The box under a welding robot needs a door, through which its control box, 460 mm wide and 254 high, slides out for service.

Measure sideways from the line of the hinge pins and up from the box's floor:
- Hinges: M4 screws 15 mm from the line, at heights 30, 60, 325 and 355.
- Beside the hinges a fixed panel begins 0.75 mm beyond the line.
- On the latch side, a post's inner edge is at 538 mm, and the next fixed panel begins at 543.75. The door shuts against the post's face.
- The lid's underside is at 379 mm.
- The control box stands from 39 to 499 mm.

The bought latch has a 19 mm threaded neck, and a cam that reaches 32 mm from its axis behind the post. The door carries only itself, in a dusty shop. One per robot, 80 a year.

Since it carries nothing, a flat sheet will do: 2 mm DC01, laser cut and powder coated, about 3 kg. Leaving out folds keeps the inner face flat against the post.

The width is 541.5 mm, from 0.75 to 542.25 off the hinge line, which leaves an even 1.5 mm seam on both sides. The door then overlaps the post by about 4 mm, so it can't swing inward. Its height runs from 6 to 373 mm, clear of floor and lid by 6 mm each.

The latch hole, 19.3 mm, is 520 mm from the hinge line and 214 up. There the cam ends at 552 mm, 14 mm behind the post's edge, and the latch body clears the post. The hinge screws pass four 4.5 mm holes.

The corners are rounded 3 mm and the outer edges broken 0.3, because this panel is handled daily.

The part in build123d (millimetres):

```python
"""Front panel. x runs toward the hinges, whose pins lie at x = 212: a distance from the hinge line is 212 - x.
y runs up from the box's floor, and z from the door's outer face into the box."""

import math
from collections import namedtuple
from build123d import *

Thread = namedtuple("Thread", "d pitch")
CUT_EDGE, SCREW_HOLE = 0.3, 30  # the cart's cut edges are broken where a hand meets them, which it doesn't in round holes under this size
SKID_Z = 460
BOX_X, BOX_WIDTH, BOX_TOP, TOP_T = (-160, 170), 736, 851, 12
BOX_POST = 40
RAIL_H = 60
PANEL_T = 2
PANEL_INSET = 10
BOX_H = BOX_TOP - TOP_T - SKID_Z
POST_X = (BOX_X[0] + PANEL_T + BOX_POST / 2, BOX_X[1] - PANEL_T - BOX_POST / 2)
POST_Y, SEAM_Y, SEAM_POST_Y, DOOR_EDGE, SEAM = BOX_WIDTH / 2 - PANEL_T - BOX_POST / 2, 212, 255, -331, 1.5
PANEL_SCREW_Z, SEAM_SCREW_Z = (35, BOX_H - 22), (35, BOX_H - RAIL_H - 24)
HINGE_Z = (45, 340)
HINGE_PITCH = 30
LATCH_AT = (-308, 214)
LATCH_THREAD = Thread(19, 1)
FAN_AT = (25, 270)
FAN_PITCH = (156, 130)
Unit = namedtuple("Unit", "x y z")  # from and to, on the cart
CONTROLLER = Unit((-112, 337), (-287, 173), (SKID_Z, SKID_Z + 254))  # the control box, which slides out through this door
HOOD_X = (-75, 135)
HOOD_Z = (600, 930)
CLEAR = {3: 3.4, 4: 4.5, 5: 5.5, 6: 6.6, 8: 9, 10: 11, 12: 13, 16: 17.5}
UP = (0, 0, 1)


def corners(dx, dy, x=0, y=0):
    return [(x + sx * dx / 2, y + sy * dy / 2) for sx, sy in ((-1, -1), (1, -1), (1, 1), (-1, 1))]


def drilled(bores):
    """What the drills, taps and countersinks take away."""
    cuts = []
    for b in bores:
        r, mouth = b.d / 2, (b.tap or b.d) / 2
        side = [(b.sink / 2, -0.2), (b.sink / 2, 0), (mouth, b.sink / 2 - mouth)] if b.sink else [(mouth, -0.2)]
        side += [(mouth, b.tap_depth), (r, b.tap_depth)] if b.tap else []
        outline = Wire.make_polygon([(x, 0, z) for x, z in [(0, -0.2), *side, (r, b.depth), (0, b.depth + 0.3 * b.d)]])
        cuts.append(Plane(b.at, z_dir=b.along).location * Solid.revolve(Face(outline), 360, Axis.Z))
    return cuts


def cut_edges(piece, thickness):
    """Where the cut faces of a sheet meet its two skins."""
    across = piece.edges().filter_by(GeomType.LINE).filter_by(lambda edge: math.isclose(edge.length, thickness, abs_tol=0.01))
    cuts = piece.faces().filter_by(lambda face: any(edge in across for edge in face.edges()))
    return [edge for edge in cuts.edges() if edge not in across and not (edge.is_closed and 2 * edge.radius < SCREW_HOLE)]


def slab(x, y, radius=0):
    """A rectangle from and to."""
    with BuildSketch() as sheet:
        with Locations(((x[0] + x[1]) / 2, (y[0] + y[1]) / 2)):
            RectangleRounded(x[1] - x[0], y[1] - y[0], radius) if radius else Rectangle(x[1] - x[0], y[1] - y[0])
    return sheet.sketch


PANEL_REACH = BOX_POST / 2 - PANEL_INSET
PANEL_POSTS = {"Front panel": (), "Narrow panel": (SEAM_POST_Y, POST_Y), "Door stile": (-POST_Y,), "Rear panel": (-POST_Y, POST_Y), "Vent panel": POST_X, "Pendant panel": POST_X}
DOOR_SPANS = {"Front panel": (DOOR_EDGE + SEAM / 2, SEAM_Y - SEAM / 2), "Narrow panel": (SEAM_Y + SEAM / 2, POST_Y + PANEL_REACH), "Door stile": (-POST_Y - PANEL_REACH, DOOR_EDGE - SEAM / 2)}
HINGE_SPOTS = {name: [(SEAM_Y + side * HINGE_PITCH / 2, z + s * HINGE_PITCH / 2) for z in HINGE_Z for s in (-1, 1)] for name, side in (("Front panel", -1), ("Narrow panel", 1))}
FAN_SPOTS = corners(*FAN_PITCH, *FAN_AT)
HOOD_SPOTS = corners(150, 160, sum(HOOD_X) / 2, HOOD_Z[0] + 110 - SKID_Z)


def panel_spots(name):
    return [(x, z) for x in PANEL_POSTS[name] for z in (SEAM_SCREW_Z if x == SEAM_POST_Y else PANEL_SCREW_Z)]


def panel_outline(name):
    """The front panel is a door, which shuts on the corner post."""
    x = DOOR_SPANS.get(name) or (PANEL_POSTS[name][0] - PANEL_REACH, PANEL_POSTS[name][1] + PANEL_REACH)
    holes = [(panel_spots(name) + {"Vent panel": FAN_SPOTS, "Pendant panel": HOOD_SPOTS}.get(name, []), CLEAR[6]), (HINGE_SPOTS.get(name, []), CLEAR[4]),
             ([LATCH_AT] * (name == "Front panel"), LATCH_THREAD.d + 0.3)]
    with BuildSketch() as panel:
        add(slab(x, (6, BOX_H - 6), 3))
        for spots, d in holes:
            for spot in spots:
                with Locations(spot):
                    Circle(d / 2, mode=Mode.SUBTRACT)
        if name == "Vent panel":
            with Locations(FAN_AT), GridLocations(66, 11, 2, 10):
                SlotOverall(60, 5, mode=Mode.SUBTRACT)
        if name == "Rear panel":  # the control box reaches out here, and its air with it
            add(slab((CONTROLLER.y[0] - 30, CONTROLLER.y[1] + 30), (-20, CONTROLLER.z[1] - SKID_Z + 8), 8), mode=Mode.SUBTRACT)
    return panel.sketch


name = "Front panel"
outline = panel_outline(name)
thickness = PANEL_T
bores = ()
edge = CUT_EDGE

with BuildPart() as piece:
    extrude(outline, thickness, dir=UP)
    if edge:
        chamfer(cut_edges(piece, thickness), edge)
    if bores:
        add(drilled(bores), mode=Mode.SUBTRACT)

result = piece.part
```
